- Eight M6 screws of class 12.9, at 13 kN each, hold a robot's wrist housing to its drive. This part lies under their heads and protects the housing.
- Housing: cast aluminium that yields at 90 MPa. Datum: the floor of a 59 mm round room; screw holes of 6.6 mm on a 48 mm circle.
- In the middle, flush with the floor, sits a ball bearing 12 x 24 x 6. Its outer ring must not creep out; its inner ring turns.
- A shaft of 15 mm passes through. A gear's hub, 20 mm across, ends 4 mm above the floor.
- The joint must pass on 175 N m by friction alone.
- Grease; 3,000 a year.

Bare heads would press on the casting with 13,000 / 44 mm² = 295 MPa, three times what it bears. Eight loose washers would help, but one ring also holds the bearing.

The ring is 58 mm across and 4 mm thick. Its contact area is about 1,900 mm², so the screws' 104 kN come to 54 MPa on average; I estimate 71 MPa at the worst place, still to be tested. The joint grips 8 × 13,000 × 0.15 × 0.024 = 374 N m, twice the peak.

The 21 mm bore laps the bearing's outer ring by 1.5 mm all round and keeps it in its seat, while shaft and gear hub turn clear of it. The heads' 295 MPa now falls on the ring, so it is turned from tempered 42CrMo4, which bears that.

The model, in CadQuery:

```python
"""Pressure ring."""

import cadquery as cq

CLEAR = {3: 3.4, 4: 4.5, 5: 5.5, 6: 6.6, 8: 9, 10: 11, 12: 13.5, 16: 18}
J5_CIRCLE = 48
J5_M = 6

lead = 0.3

MITRE_ROOM = 59
PRESSURE_RING_THICK, PRESSURE_RING_BORE = 4, 21  # it laps the outer ring of the cross shaft's bearing, and keeps that in its seat

blank = (
    cq.Workplane("XY")
    .circle((MITRE_ROOM - 1) / 2)
    .circle(PRESSURE_RING_BORE / 2)
    .extrude(PRESSURE_RING_THICK)
    .faces("|Z")
    .edges()
    .chamfer(lead)
)

result = (
    blank.faces(">Z")
    .workplane(origin=(0, 0, PRESSURE_RING_THICK))
    .polarArray(J5_CIRCLE / 2, 22.5, 360, 8)
    .hole(CLEAR[J5_M])
)
```
